Needed at 240 a year, this part keeps a toothed belt from running off a small aluminium idler wheel; there is one at each end. The wheel offers a spigot 31.06 mm in diameter and 1.5 mm long beside its teeth, which measure 37 mm over their tips, and the belt's back runs at 40 mm diameter. The spigot is hollow: a ball bearing of 28 mm outside diameter sits in each end of the wheel, flush with its face, which leaves the spigot a wall of 1.5 mm. At one end the head of a clamping screw comes as near as 25 mm to the wheel's axis. The belt's edge may push sideways with some 50 N while the wheel turns at 300 rpm, and nothing else holds the part in place.

A plain ring is enough, held by its own fit. The bore is 31 mm for a 31.06 mm spigot. If the spigot did not give at all, the ring's hoop stress would be about 0.06/31 × 69,000 = 134 MPa, below the roughly 240 MPa yield of 6061-T6. But the spigot's wall is 1.5 mm against the ring's 6 mm, so it takes about three quarters of the 0.06 mm, and the mouth of the bearing seat inside it can close by some 0.04 mm. A bearing of this size has less than 0.02 mm of play, and would run tight in a seat that was finished beforehand. Both rings are therefore pressed on first, and the wheel's bearing seats are bored to their final size afterwards, through the rings. The wheel's designer is asked for this order, and to leave the seats 0.3 mm small in diameter until then. Because wheel and ring are both aluminium, the fit does not change with temperature.

The outside is 43 mm. That stands 1.5 mm above the belt's back and leaves 3.5 mm to the nearest screw head.

The ring is 1.5 mm thick, the length of the spigot, so it ends flush with the wheel.

At 240 a year a stamping die is not worth making. The ring is bored, turned and parted off bar, which gives bore and outside on one axis.

The part in CadQuery (millimetres):

```python
"""Lift flange."""

import cadquery as cq

FLANGE_T = 1.5
LIFT_SPIGOT = 31
LIFT_FLANGE = 43

bore = LIFT_SPIGOT  # a press fit; the wheel's bearing seats are bored to final size with both rings on
diameter = LIFT_FLANGE
length = FLANGE_T

result = cq.Workplane("XY").circle(diameter / 2).circle(bore / 2).extrude(length)
```
